Each leg of a rescue buoy ends in a sawn 105 mm opening in a 3 mm rotomoulded HDPE wall, with an end face of 137 mm diameter. This ring turns that opening into a precise, watertight seat. All distances run aft from the end face. A 99.6 mm bulkhead plugs in with radial O-rings at 19 and 25.5 mm. Its flange seats at 31 mm, with six M5 screws on a 57 mm radius at 30, 90 degrees and so on, and a 3 mm dowel at 15 degrees. A housing slides over the outside. Its bore tapers from 130 to 129.4 mm, and it has 3.5 mm keys at 0 and 180 degrees, with crests at 63 mm radius, and M4 screws 15 mm aft at 60, 120, 240 and 300 degrees. Thrust is 170 N into the leg and about 15 N out of it, in sea water. We need 1,200 a year.

The ring has to become one with the hull, so it is HDPE and hot-plate welded. It is turned from hollow bar, with spigot and 100 mm bore cut in one chucking so that they run true.

A 104.4 mm pilot centres it in the opening. The weld rib is 3 mm wide and 1.5 mm high, and melts into a trap on either side until the outer land stops on the hull. The weld covers about 1,060 mm², so 170 N gives 0.16 MPa.

The wall between bore and 129 mm outside is 14.5 mm. That leaves room for blind holes for stainless inserts, since bare threads in HDPE would creep. The collar holes stop about 3 mm short of the bore and cannot leak. They are drilled after welding, from the hull's end face, which the housing also bears on.

A 20 degree lead-in, 3.3 mm long, spares the O-rings. Two 4 mm keyways clock the housing.

The model, in OpenSCAD:

```openscad
/* Insert ring. Hot-plate welded to the leg's end, in a jig that holds it by its keyways. It gives the bulkhead a turned bore and the collar its spigot.
Its land stops on the same face of the hull as the collar's rim, and the holes for the collar's inserts are drilled from that face afterwards.
z runs aft from the pilot's front end, which lies 3 forward of the hull's end face; x points to starboard and y up. Stations count aft from the buoy's bow, and the end face is at 770.
The ring is drawn as welded, its rib melted into the traps. With welded = false it has the rib and the full traps, as they are turned. */

$fn = 96;

HULL_WALL = 3;
COLLAR_STATION = 770;
LEG_OPENING_D = 105;
COLLAR_SCREW_STATION = 785;
COLLAR_SCREW_ANGLES = [60, 120, 240, 300];
WELD_PLAY = 0.6;
// a rib on each ring melts into a trap on either side, until the cold land outside them stops on the hull
WELD_RIB = 3;
BURN_OFF = 1.5;
FLASH_TRAP = [2.5, 1.5];
// self-tapping inserts: outside thread, its pitch, length, hole in polyethylene
INSERT_M4 = [6.5, 0.75, 8, 5.9];
INSERT_M5 = [8, 1, 10, 7.2];
EDGE = 0.5;
KEY_ANGLES = [0, 180];
KEYWAY_W = 4;
KEY_PLAY = 0.5;
COLLAR_KEY = [63, 783, 845];
RING_FACE = 801;
RING_BORE = 100;
RING_D = 129;
RING_KEYWAY_L = 20;
RING_STATION = COLLAR_STATION - HULL_WALL;
SEAL_LEAD = [1.2, 3.3];  // radial and axial size of the 20 degree lead-in for the O-rings
FLANGE_SCREW_R = 57;
FLANGE_SCREW_ANGLES = [30:60:330];
DOWEL_ANGLE = 15;
DOWEL_IN = 10;
PIN_D = 3;

welded = true;

end = RING_FACE - RING_STATION;
eps = 0.01;

// From the ring's pilot outward: the edges of its inner trap, its rib and its outer trap.
pilot = (LEG_OPENING_D - WELD_PLAY) / 2;
inner = pilot + FLASH_TRAP[0];
outer = inner + WELD_RIB;
land = outer + FLASH_TRAP[0];


function drill_point(d) = d / 2 / tan(59);

module blind(d, depth) {
    rotate_extrude()
        polygon([[0, 1], [d / 2, 1], [d / 2, -depth], [0, -depth - drill_point(d)]]);
}

module insert_hole(insert) {
    blind(insert[3], insert[2] + 1.5);
}

module keyways(crest) {
    for (a = KEY_ANGLES)
        rotate(a)
            translate([crest - KEY_PLAY + KEYWAY_W, 0])
                hull()
                    for (x = [-KEYWAY_W, KEYWAY_W])
                        translate([x, 0])
                            circle(d = KEYWAY_W);
}

// The open part of both traps in the welding face. The molten rib leaves a bead in each.
module flash_traps() {
    bead = welded ? WELD_RIB * BURN_OFF / 2 / FLASH_TRAP[1] : 0;
    for (r = [pilot, outer + bead])
        translate([r, HULL_WALL - eps])
            square([FLASH_TRAP[0] - bead, FLASH_TRAP[1] + eps]);
}

module weld_rib() {
    translate([inner, HULL_WALL - BURN_OFF])
        square([WELD_RIB, BURN_OFF + eps]);
}

// (radius, z) of the insert ring, from its front face: the outside and the bore.
module ring_outline() {
    bore = RING_BORE / 2;
    r = RING_D / 2;
    polygon([
        [pilot - EDGE, 0], [pilot, EDGE], [pilot, HULL_WALL],
        [r, HULL_WALL], [r, end - 1], [r - 1, end],
        [bore + SEAL_LEAD[0], end], [bore, end - SEAL_LEAD[1]],
        [bore, EDGE], [bore + EDGE, 0]
    ]);
}

difference() {
    rotate_extrude($fn = 360) {
        difference() {
            ring_outline();
            flash_traps();
        }
        if (!welded)
            weld_rib();
    }

    translate([0, 0, end - RING_KEYWAY_L])
        linear_extrude(RING_KEYWAY_L + eps)
            keyways(COLLAR_KEY[0]);

    for (a = COLLAR_SCREW_ANGLES)
        rotate(a)
            translate([RING_D / 2, 0, COLLAR_SCREW_STATION - RING_STATION])
                rotate([0, 90, 0])
                    insert_hole(INSERT_M4);

    for (a = FLANGE_SCREW_ANGLES)
        rotate(a)
            translate([FLANGE_SCREW_R, 0, end])
                insert_hole(INSERT_M5);

    rotate(DOWEL_ANGLE)
        translate([FLANGE_SCREW_R, 0, end])
            blind(PIN_D, DOWEL_IN);
}
```
